Seven threaded ports in each generator set take drain plugs, hose tails, a level sender and a breather, all M20 x 1.5 with 14 mm of thread and sealed on a flat face against diesel or oil. Five of them stand in 30 mm holes in the fuel tank's 3 mm steel sheet and take their fitting from outside; the lowest hole's centre is only 19 mm above the tank's lower edge. The other two lie on 4 mm steel plates, over holes of 20 and 28 mm, and take a fitting with a collar of up to 25 mm on the side away from the plate; one design should serve all seven places, outdoors, at 2,100 a year.

All seven ports share one thread, so one turned part can serve them if both its ends can seal. S235 welds readily to the tank and the plates.

The boss is 16 mm long and tapped right through, which holds all 14 mm of a fitting's thread. The 3 mm sheet alone would hold two turns.

In the tank, a spigot of 29.7 mm drops into the 30 mm hole, helped by a 1 mm chamfer. A flange 3 mm thick and 38 mm in diameter stops it on the sheet and gives the weld an edge 4 mm outside the hole. A larger one would overhang the tank's lower edge, which its radius of 19 mm just reaches.

On the plates the boss is turned round. The flange covers the 28 mm hole with 5 mm to spare all round, and the fitting seals on the spigot's end. That is 27.7 mm across inside its chamfer, enough for a 25 mm collar.

The model, in build123d:

```python
"""Tapped boss."""

from functools import cache
from build123d import *

WELD_GAP = 0.3
TANK_T = 3
BOSS_D = 38
BOSS_HOLE = 30
BOSS_L = 16
PLUG_D = 20


def outline(*corners):
    """A polygon of corners (u, v), or (u, v, radius) where they are rounded."""
    with BuildSketch() as sketch:
        Polygon(*(corner[:2] for corner in corners), align=None)
        for u, v, *radius in corners:
            if radius and radius[0]:
                fillet(sketch.vertices().sort_by_distance((u, v, 0))[0], radius[0])
    return sketch.sketch


def turned(*corners, mode=Mode.ADD):
    """Revolves corners (radius, z) about z."""
    revolve(Plane.XZ * outline(*corners), Axis.Z, mode=mode)


BOSS_OUTSIDE = [((BOSS_HOLE - WELD_GAP) / 2 - 1, TANK_T - BOSS_L), ((BOSS_HOLE - WELD_GAP) / 2, TANK_T - BOSS_L + 1), ((BOSS_HOLE - WELD_GAP) / 2, 0), (BOSS_D / 2, 0), (BOSS_D / 2, TANK_T)]


@cache
def make_tapped_boss():
    with BuildPart() as part:
        turned(*BOSS_OUTSIDE, (PLUG_D / 2, TANK_T), (PLUG_D / 2, TANK_T - BOSS_L))
    return part.part


result = make_tapped_boss()
```
